A helper steadies and lifts the wearer of a walking exoskeleton by a grip on each side of the pelvic frame. The grip stands square out from the flat outer face of a level bar 40 mm high, whose rear end is 15 mm behind the grip's axis. On that axis the bar has a 9 mm hole, and an M8 thread, 16 mm deep, begins 6 mm behind the face. The hip covers reach 109 mm out from the same face, and the grip must not pass them. It takes 500 N upward anywhere along its length, indoors and in bare hands; 40 are needed a year.

The worst pull is at the tip: 500 N x 100 mm = 50 N m at the bar. One long M8 screw through the middle resists it by pressing the grip's end on the bar. The end is bored to 16 mm, so it bears on its rim. With a rim radius of 11.5 mm the screw needs 50 / 0.0115 = 4.3 kN, well within an M8.

A diameter of 24 mm lets the hand close round it, and 100 mm takes its width. The bore runs 80 mm deep to save mass. The 24/16 tube then sees about 46 MPa, easy for 6061-T6.

The outer end has a 14 mm counterbore, 9 mm deep, which sinks the 8 mm screw head. An M8 x 110 screw from that seat reaches 13 mm into the thread. The outer edge has a 2 mm chamfer for the palm. Everything is round about one axis, so the piece is turned from bar, then tumbled and anodised black.

The model, in OpenSCAD:

```openscad
// Handle.

$fn = 96;

CLEAR = 9;  // M8
LEAD_IN = 0.5;
HANDLE_D = 24;
HANDLE_L = 100;
HANDLE_SINK = [14, 9];
HANDLE_BORE = [16, 80];  // so that it bears on its rim
HANDLE_CHAMFER = 2;

// (radius, z) points
HANDLE = [
    [HANDLE_BORE[0] / 2, 0],
    [HANDLE_D / 2 - LEAD_IN, 0],
    [HANDLE_D / 2, LEAD_IN],
    [HANDLE_D / 2, HANDLE_L - HANDLE_CHAMFER],
    [HANDLE_D / 2 - HANDLE_CHAMFER, HANDLE_L],
    [HANDLE_SINK[0] / 2 + LEAD_IN, HANDLE_L],
    [HANDLE_SINK[0] / 2, HANDLE_L - LEAD_IN],
    [HANDLE_SINK[0] / 2, HANDLE_L - HANDLE_SINK[1]],
    [CLEAR / 2, HANDLE_L - HANDLE_SINK[1]],
    [CLEAR / 2, HANDLE_BORE[1] + 1.3],
    [HANDLE_BORE[0] / 2, HANDLE_BORE[1]]
];

module handle() {
    rotate_extrude()
        polygon(HANDLE);
}

handle();
```
